Job: tie a bench conveyor's two side rails together from below, near each end, so that the frame stays square when the machine is moved.

- The rails are 30 x 60 mm slot-8 profile, standing on edge, with centres 320 mm apart.
- Their undersides are 40 mm above the bench. Each has a slot along its middle that takes M6 nuts.
- Separate legs carry the machine. The tie and everything under it must stay clear of the bench.
- Load: half of a 55 kg machine, 270 N, may hang on the middle of one tie during lifting.
- Spills and daily wiping; it is visible from the front.
- 120 a year.

Only 40 mm is free under the rails, and the screw heads need part of it. The rails' own 30 x 60 mm profile, laid flat, takes 30 mm. A 3 mm washer and an M6 head take 9 mm more, which leaves 1 mm above the bench. Standing on edge, the profile wouldn't fit.

With 270 N in the middle of a 320 mm span, the moment is 21.6 N·m. The top and bottom skins alone carry that at about 9 MPa.

The bar is sawn to 400 mm and drilled with two 6.6 mm holes, 320 mm apart. They pass through the hollow middle of the section, so the washer must be wide enough to bear on the webs beside it. The bar is anodised black.

CAD program (build123d, mm):

```python
"""Foot bar, built about its middle: y runs along it and z is up. The rails' undersides are at z = 15, the bench at z = -25."""

import math
from collections import namedtuple
from functools import cache
from build123d import *

PX = (1, 0, 0)
PY = (0, 1, 0)
UP = (0, 0, 1)
DOWN = (0, 0, -1)
BOTH = (-1, 1)
WIDTH = 350
RAIL_W, RAIL_H, PROFILE_R, PROFILE_WALL = 30, 60, 2, 2.2
SLOT_W, SLOT_ROOM, SLOT_SHOULDER, SLOT_D, CORE_D = 8.2, 16, 5.1, 9, 6.8  # slot 8, cores for M8
SLOT_OFF = RAIL_H / 4
VOID_NECK = 9.4
CORNER_VOID = 3.8
CORNER_IN = 3.6
RAIL_Y = (WIDTH - RAIL_W) / 2
BAR_L = 400
PITCH = {3: 0.5, 4: 0.7, 5: 0.8, 6: 1, 8: 1.25, 30: 2}
CLEARANCE = {3: 3.4, 4: 4.5, 5: 5.5, 6: 6.6, 8: 9}
HEAD_SEAT = {4: 8, 5: 9.5, 6: 11, 8: 14}
POINT = math.tan(math.radians(31))
Holes = namedtuple("Holes", "places way d depth thread blind sink seat seat_d ream", defaults=(0, False, 0, 0, 0, False))


def pilot(h):
    """The diameter and depth that a hole is drilled to."""
    return (round(h.d) - 0.2, h.depth + 1) if h.ream else (h.d, h.depth + 3 * PITCH.get(h.thread, 0))


def clearance(m, places, way, depth, sunk=False, seat=0):
    """Holes for screws to pass; countersunk for ISO 10642, or counterbored so deep."""
    return Holes(places, way, CLEARANCE[m], depth, sink=2.24 * m * sunk, seat=seat, seat_d=HEAD_SEAT[m] if seat else 0)


def facing(point, way, along=None):
    """A place whose z axis points that way."""
    return Plane(point, x_dir=along or (PY if abs(way[0]) == 1 else PX), z_dir=way).location


def turned(*steps):
    """The half section of a round piece, as (diameter, z) corners."""
    with BuildSketch(Plane.XZ) as section:
        with BuildLine():
            Polyline([(d / 2, z) for d, z in steps], close=True)
        make_face()
    return section.sketch


def hole_tool(h):
    d = h.thread or h.d
    mouth = [(h.sink, 0), (d, (h.sink - d) / 2)] if h.sink else [(h.seat_d, 0), (h.seat_d, h.seat), (d, h.seat)] if h.seat else [(d, 0)]
    core, drilled = pilot(h)
    floor = [(core, h.depth), (core, drilled), (0, drilled + core / 2 * POINT)] if h.blind else [(0, h.depth)]
    with BuildPart() as tool:
        revolve(turned((0, 0), *mouth, (d, h.depth), *floor), Axis.Z)
    return tool.part


def drill(*groups):
    """Cuts these holes in the piece that is being built."""
    for h in groups:
        tool = hole_tool(h)
        with Locations([facing(p, h.way) for p in h.places]):
            add(tool, mode=Mode.SUBTRACT)


def corners(a, b):
    return [(i * a, j * b) for i in BOTH for j in BOTH]


def mirrored(half):
    """A whole outline from its right half."""
    return half + [(-u, v) for u, v in reversed(half)]


def slot_places(w, h):
    """The six slots of a profile w wide and h high: each points its y axis into the metal."""
    return [Location((0, -h / 2), 0), Location((0, h / 2), 180)] + [Location((s * w / 2, k * h / 4), s * 90) for s in BOTH for k in BOTH]


SLOT = mirrored([(SLOT_W / 2, -1), (SLOT_W / 2, PROFILE_WALL), (SLOT_ROOM / 2, PROFILE_WALL), (SLOT_ROOM / 2, SLOT_SHOULDER), (SLOT_W / 2, SLOT_D)])


@cache
def rail_section():
    skin, neck = RAIL_W / 2 - PROFILE_WALL, VOID_NECK / 2
    with BuildSketch() as section:
        RectangleRounded(RAIL_W, RAIL_H, PROFILE_R)
        with Locations(slot_places(RAIL_W, RAIL_H)):
            Polygon(*SLOT, align=None, mode=Mode.SUBTRACT)
        with GridLocations(1, 2 * SLOT_OFF, 1, 2):
            Circle(CORE_D / 2, mode=Mode.SUBTRACT)
        with Locations(corners(RAIL_W / 2 - CORNER_IN, RAIL_H / 2 - CORNER_IN)):
            Circle(CORNER_VOID / 2, mode=Mode.SUBTRACT)
        Polygon(*mirrored([(neck, -SLOT_D), (SLOT_D, -neck), (skin, -neck), (skin, neck), (SLOT_D, neck), (neck, SLOT_D)]), align=None, mode=Mode.SUBTRACT)
    return section.sketch


LYING = Plane(origin=(0, 0, 0), x_dir=UP, z_dir=PY)
BAR_HOLES = [clearance(6, [(0, s * RAIL_Y, RAIL_W / 2) for s in BOTH], DOWN, RAIL_W)]

with BuildPart() as bar:
    extrude(LYING * rail_section(), BAR_L / 2, both=True)
    drill(*BAR_HOLES)

result = bar.part
```
